Ten a year. This piece is the fixed journal on which a rover's suspension arm swings through about 15 degrees.

Datum is the outer face of the body's side wall. The wall is 1.52 mm thick with an 8.4 mm hole, and a backing bar lies behind it. The arm's hub is 19 mm long, and its inner end must run 3.5 mm off the wall. It holds two sealed ball bearings, 8 x 16 x 5 mm, one flush with each end. Their inner rings are 10.6 mm in outside diameter.

An M5 screw with a 10 mm washer comes from outside, passes through everything and threads into the bar. When tight, it must not load the bearings sideways. A knock on a wheel gives 5.8 N m of bending at the hub's inner end and up to 380 N on a bearing. Sand is everywhere, and the arm is taken off for repairs.

The screw has to clamp hard while the arm stays free, so the clamping force runs through the sleeve and past the bearings. The journal is 0.1 mm longer than the hub. The washer seats on the sleeve's end, and that 0.1 mm is left as end float.

A 14 mm collar, 2.5 mm thick, spreads the clamp on the wall. A 10 mm shoulder, 1 mm thick, then touches only the inner ring. Together they set the hub 3.5 mm off the wall. An 8 mm spigot centres the sleeve in the wall. It is 1.2 mm long in 1.52 mm of sheet, so the collar seats first.

The journal is 7.99 mm, a sliding fit for rings that stand still, so the arm comes off by hand. With a 5.5 mm bore its section modulus is 38.8 mm³: 5800 / 38.8 = 149 MPa. The screw's clamp of about 3.2 kN adds 120 MPa of compression. Free-cutting 303 stainless, cold-drawn, carries both, turns cleanly and does not rust under the rings.

The model, in CadQuery:

```python
"""Pivot sleeve."""

import cadquery as cq

M5_CLEAR = 5.5
EDGE = 0.4
BEARING_BORE = 8
JOURNAL_D = BEARING_BORE - 0.01
SLEEVE_COLLAR_D, SLEEVE_COLLAR_L, SLEEVE_SHOULDER_D, SLEEVE_SHOULDER_L = 14, 2.5, 10, 1
SLEEVE_SPIGOT_L = 1.2
END_FLOAT = 0.1
BARREL_L = 19

sleeve = (
    cq.Workplane("XY", origin=(0, 0, -SLEEVE_SPIGOT_L))
    .circle(BEARING_BORE / 2)
    .extrude(SLEEVE_SPIGOT_L)
    .faces(">Z")
    .workplane()
    .circle(SLEEVE_COLLAR_D / 2)
    .extrude(SLEEVE_COLLAR_L)
    .faces(">Z")
    .workplane()
    .circle(SLEEVE_SHOULDER_D / 2)
    .extrude(SLEEVE_SHOULDER_L)
    .faces(">Z")
    .workplane()
    .circle(JOURNAL_D / 2)
    .extrude(BARREL_L + END_FLOAT)
    .faces("<Z or >Z")
    .edges()
    .chamfer(EDGE)
    .faces(">Z")
    .workplane()
    .hole(M5_CLEAR)
)

result = sleeve
```
